A magnet ring (33.5 mm outside, 21 mm inside, 1 mm thick) must turn with a hollow motor shaft, its face 0.4 mm from a fixed sensor, and come off again whenever the brake in front is serviced. Measured from a shoulder on the shaft, there is a 23.19 mm pilot up to 1 mm, an M23 × 0.5 thread from 1.75 to 4.9 mm, and the sensor's face at 6.5 mm. The part that carries the ring passes through a fixed 26 mm bore that ends at 3.5 mm and opens there into a 38 mm recess, and it runs at up to 4,140 rpm.

The hub screws on the shaft's thread, so it comes off without a puller. A thread centres poorly, though, so a 23.2 mm bore on the shaft's pilot does the centring, and the front face, pulled against the shoulder, sets the height. I turn that bore and face in one chucking.

The ring's seat lies 5.1 mm from the shoulder: 5.1 + 1 + 0.4 = 6.5 mm. It is a recess 33.54 mm across and 0.9 mm deep, so the ring stands 0.1 mm above the rim and nothing else comes nearer the sensor.

A 25.2 mm sleeve leaves 0.4 mm to the fixed bore, and the 37 mm rim stands 0.5 mm clear of the recess's floor. Two notches 3 mm wide in the rim take a spanner. The material is 6061: a steel rim beside the ring would draw flux from its outer track.

The part in build123d (millimetres):

```python
"""Motor encoder hub. z runs along the shaft toward the sensor; the shaft's shoulder lies at z = 66 (tail_front)."""

from build123d import *

encoder_rear = 74
fit = 0.04
seam = 0.2
edge_break = 0.15
spigot_h = 1
encoder_top = encoder_rear + spigot_h
bulkhead_rear = 70
tail_d = 23
tail_pitch = 0.5
tail_pilot_d = 23.2
tail_front = 66
tail_pilot_end = 67
tail_thread_front = tail_pilot_end + 1.5 * tail_pitch
hub_thread_front = tail_thread_front + 1.5 * tail_pitch
track_d = 33.5
track_t = 1
sensor_gap = 0.4
sensor_h = 0.9
encoder_board_t = 1.6
encoder_board_front = encoder_top - encoder_board_t
motor_track_front = encoder_board_front - sensor_h - sensor_gap - track_t
sleeve_d, rim_d, rim_top, spanner_w = 25.2, 37, 72, 3
motor_hub_section = [
    (sleeve_d, tail_front, seam), (sleeve_d, bulkhead_rear), (rim_d, bulkhead_rear, seam), (rim_d, rim_top, seam),
    (track_d + fit, rim_top, edge_break), (track_d + fit, motor_track_front), (tail_d, motor_track_front),
    (tail_d, hub_thread_front), (tail_pilot_d, hub_thread_front - 0.1), (tail_pilot_d, tail_front, edge_break)]


def corners(rows):
    """The (radius, z) points of a turned section, with its chamfers cut."""
    plain, points = [Vector(row[0] / 2, row[1]) for row in rows], []
    for k, row in enumerate(rows):
        if len(row) == 2:
            points.append(plain[k])
        else:
            points += [plain[k] + (other - plain[k]).normalized() * row[2] for other in (plain[k - 1], plain[(k + 1) % len(rows)])]
    return [(p.X, p.Y) for p in points]


def turned(rows):
    with BuildSketch(Plane.XZ) as sketch:
        Polygon(*corners(rows), align=None)
    return sketch.sketch


with BuildPart() as part:
    revolve(turned(motor_hub_section), Axis.Z)
    with BuildSketch(Plane.XY.offset(motor_track_front)):  # two notches in the rim take a spanner
        Rectangle(2 * rim_d, spanner_w)
    extrude(amount=track_t, mode=Mode.SUBTRACT)

result = part.part
```
